A 50.8 mm air piston with a polyurethane U-cup needs a cylinder to run in. Measure from the end that stands in the actuator's housing.

That end sits in a seat 55.1 mm across and 12.7 mm deep. The other end meets a flat cap at 80.9 mm. The cap's 50.7 mm spigot reaches 6 mm into the bore, and its O-ring seals between 76.5 and 78.9 mm. The piston and its seal enter from the cap end. Four tie rods on a 46.7 mm square leave a clear circle of 58 mm, and clamp the cylinder endwise with 25 kN.

Pressure reaches 50 bar, only outward of the piston seal, which never comes nearer than about 24 mm to the housing end. Users strap magnetic switches outside to sense a magnet in the piston. We need 3,200 a year.

The U-cup wants a smooth, hard bore, and the switches want a wall that is not magnetic. Aluminium cylinder tube in 6063 is sold with both: drawn to size, hard anodised and polished inside. I cut it to 80.9 mm and turn only the ends, so no tool touches the running face.

The outside stays 56 mm, inside the 58 mm circle. Hoop stress at 50 bar is 5 x 25.4 / 2.6 = 49 MPa. Both ends are turned to 55 mm: for 14.3 mm at the housing, to fit its seat, and for 1.6 mm at the cap.

Each mouth opens by 0.55 mm a side over 1.5 mm, about 20 degrees, so that seals slide in uncut. The ramp ends before the cap's O-ring. It narrows the end face to 226 mm², which 25 kN presses with 111 MPa.

CAD program (FreeCAD, mm):

```python
"""Tube. The end at z = 0 stands in the housing."""

import FreeCAD as App
import Part
from FreeCAD import Vector

INCH = 25.4
SEAL_RAMP = (0.55, 1.5)  # a 20 degree lead-in that opens wider than the seal: across, along
BORE = 2 * INCH
HOUSING_X = 4 * INCH
TUBE_SEAT_DEPTH = 12.7
CAP_X = 119  # inner face from the middle
TUBE_OD, TUBE_PILOT_D, TUBE_STEP_GAP = 56, 55, 1.6
TUBE_X = HOUSING_X / 2 - TUBE_SEAT_DEPTH
TUBE_L = CAP_X - TUBE_X
TUBE_CHAMFER = 0.2


def half_section(points):
    """The closed (radius, z) outline of a turned piece."""
    corners = [Vector(r, 0, z) for r, z in points]
    return Part.Face(Part.makePolygon(corners + corners[:1]))


pilot_r, outer_r, bore_r = TUBE_PILOT_D / 2, TUBE_OD / 2, BORE / 2
step = outer_r - pilot_r
low, high = TUBE_SEAT_DEPTH + TUBE_STEP_GAP, TUBE_L - TUBE_STEP_GAP
across, along = SEAL_RAMP
tube = half_section([
    (bore_r + across, 0), (pilot_r - TUBE_CHAMFER, 0), (pilot_r, TUBE_CHAMFER), (pilot_r, low), (outer_r, low + step),
    (outer_r, high - step), (pilot_r, high), (pilot_r, TUBE_L - TUBE_CHAMFER), (pilot_r - TUBE_CHAMFER, TUBE_L),
    (bore_r + across, TUBE_L), (bore_r, TUBE_L - along), (bore_r, along)]).revolve(Vector(0, 0, 0), Vector(0, 0, 1), 360)

result = tube
Part.show(result)
```
